Hold the right end of a drone's tilting camera pod. Datum: the tilt axis at the aircraft's centre plane. Distances are to the right, behind or above that, in mm.

The pod ends 9.9 to the right. Its end has a bore of 5.6 from 9.9 in to 8.5, for a 4 × 1 O-ring that provides the tilting friction, and then a bore of 3.0 in to 7.1. Beside the smaller bore is a sector of radius 2.6. Its two ends must meet something fixed and upright, 1.3 wide, to stop the pod at level and at 80° down.

The aircraft's bracket has its flat top level with the axis, with a 0.95 pilot hole 5.9 behind and 12.3 to the right, in a boss of 4.5 diameter. A 1.2 × 4 screw comes from above. The bulkhead's face is 8.2 behind and rises 3.4 above the axis.

Children will knock the camera sideways. The yearly need is 300,000.

The pod needs a pin, a ring seat and a stop, and the bracket needs a foot. One ABS moulding can be all four.

The pin steps from 2.8 mm at its end to 4.0 mm under the O-ring. In the pod's 5.6 mm bore that leaves 0.8 mm for a 1.0 mm cord, a squeeze of 0.2 mm. An upright key, 1.3 mm wide and 2.4 mm from axis to top, stands in the pod's sector and limits the tilt.

Outside the pod is a round cheek of 4.8 mm radius that starts 0.2 mm from the pod's end. It is cored from below, so the thick disc doesn't sink. Behind it a 3 mm high block sits on the bracket, with the screw's head sunk to a 1.2 mm seat.

One screw alone would let the cheek twist under a side knock. A foot along the bulkhead's face, reaching 3.3 mm past the block toward the pod's middle, takes that load when the knock pushes the cheek inward.

A knock that pushes the pod to the right turns the cheek outward, and the foot lifts off the bulkhead. Besides the screw's grip, only the block's outer back edge would then resist. It is 1.2 mm from the screw and the pin is 5.9 mm from it, so the edge would see 5.9 / 1.2 = 4.9 times the knock. So an upright lug on the block's outer back corner, 0.9 mm thick and 3 mm high, reaches 0.6 mm back past the bulkhead's face. The bulkhead ends 13.5 mm to the right of the centre plane and the lug starts at 13.6 mm, so it bears on that end when the cheek turns outward. The lug's tip touches first, 2.9 mm behind the screw, and sees 5.9 / 2.9 = 2.0 times the knock. ABS yields at about 40 MPa, so the lug's root bears 40 × (3 × 0.9² / 6) / 0.6 = 27 N at the tip. That is a knock of about 13 N, besides what the screw's grip takes. The screw carries the knock and the lug's load together, 3.0 times the knock; with the edge alone it would be 5.0 times.

The part in OpenSCAD (millimetres):

```openscad
// Right cheek. x points forward, y to the left, z up; the brief's datum is at x = 35.5, y = 0, z = 15.6.

$fn = 96;
eps = 0.01;

DEEP_DRAFT = 0.6;
PLAY = 0.1;
SMALL_CLEAR = 1.3;
SMALL_HEAD_ROOM = 2.5;
RING_BORE = 4.0;
BODY_FRONT_X = 27.3;
CAMERA_X = 35.5;
CAMERA_Z = 15.6;
CHEEK_R = 4.8;
CHEEK_FACE_R = 3.4;
CHEEK_Y = [10.1, 12.4, 14.2];
CHEEK_SCREW = [29.6, 12.3];
CHEEK_BOSS_D = 4.5;
CHEEK_BLOCK_H = 3.0;
CHEEK_SEAT_H = 1.2;
CHEEK_LUG_Y = [13.6, 14.5];  // just outside the bulkhead's end
CHEEK_LUG_DEPTH = 0.6;       // how far it reaches back past the bulkhead's face
TRUNNION_D = 2.8;
TRUNNION_Y = [7.4, 8.5];
STOP_KEY_R = 2.4;
STOP_KEY_W = 1.3;

inner = CHEEK_Y[0];
rim = CHEEK_Y[1];
outer = CHEEK_Y[2];
pin = TRUNNION_Y[0] - 0.2;
seat = TRUNNION_Y[1] + 2 * PLAY;

module box(x0, x1, y0, y1) {
    translate([x0, y0]) square([x1 - x0, y1 - y0]);
}

// An upright oblong hole that narrows towards the top; size is that of its mouth at z = 0.
module drafted_oblong(size, h) {
    r = size[1] / 2;
    slope = tan(DEEP_DRAFT);
    hull()
        for (side = [-1, 1])
            translate([side * (size[0] / 2 - r), 0, -eps])
                cylinder(h = h + eps, r1 = r + eps * slope, r2 = r - h * slope);
}

// Outline of the bracket that carries the camera's cheek.
module cheek_block() {
    box(BODY_FRONT_X, CHEEK_SCREW[0], inner + 0.4, CHEEK_SCREW[1] + 1.2);
    translate(CHEEK_SCREW) circle(d = CHEEK_BOSS_D);
}

// The key on a cheek's pin as (x, z), upright.
module stop_key() {
    box(-STOP_KEY_W / 2, STOP_KEY_W / 2, 0, STOP_KEY_R);
}

module cheek_disc() {
    section = [
        [0, pin], [TRUNNION_D / 2 - 0.2, pin], [TRUNNION_D / 2, pin + 0.2],
        [TRUNNION_D / 2, seat], [RING_BORE / 2, seat], [RING_BORE / 2, inner],
        [CHEEK_R, inner], [CHEEK_R, rim], [CHEEK_FACE_R, outer - 0.1], [0, outer]
    ];
    translate([CAMERA_X, 0, CAMERA_Z])
        rotate([-90, 0, 0])
            rotate_extrude() polygon(section);
    translate([CAMERA_X, seat, CAMERA_Z])
        rotate([90, 0, 0])
            linear_extrude(seat - pin - 0.2) stop_key();
}

module bracket() {
    x = CHEEK_SCREW[0];
    y = CHEEK_SCREW[1];
    near = CHEEK_LUG_Y[0];
    far = CHEEK_LUG_Y[1];
    back = BODY_FRONT_X - CHEEK_LUG_DEPTH;
    translate([0, 0, CAMERA_Z])
        linear_extrude(CHEEK_BLOCK_H) {
            cheek_block();
            // a foot on the bulkhead takes knocks that push the cheek inward
            box(BODY_FRONT_X, BODY_FRONT_X + 1.2, pin, y);
            // a lug beside the bulkhead's end takes those that push it outward
            polygon([[back, near], [BODY_FRONT_X, near], [BODY_FRONT_X, y], [x, y], [x, far], [back, far]]);
        }
}

module screw_hole() {
    translate([CHEEK_SCREW[0], CHEEK_SCREW[1], CAMERA_Z]) {
        translate([0, 0, -eps])
            cylinder(h = CHEEK_BLOCK_H + 2 * eps, d = SMALL_CLEAR);
        translate([0, 0, CHEEK_SEAT_H])
            cylinder(h = CHEEK_BLOCK_H - CHEEK_SEAT_H + eps, d = SMALL_HEAD_ROOM);
    }
}

// Drawn where it stands on the aircraft.
module left_cheek() {
    difference() {
        union() {
            difference() {
                cheek_disc();
                // room below the bracket
                translate([0, 0, CAMERA_Z])
                    mirror([0, 0, 1])
                        linear_extrude(CHEEK_R + eps)
                            box(BODY_FRONT_X, CHEEK_SCREW[0] + CHEEK_BOSS_D / 2 + PLAY, 0, outer + 1);
            }
            bracket();
        }
        // cored from below
        translate([CAMERA_X + 0.3, inner + 1.85, CAMERA_Z - CHEEK_R])
            drafted_oblong([4.8, 1.4], CHEEK_R + 2);
        screw_hole();
    }
}

mirror([0, 1, 0]) left_cheek();
```
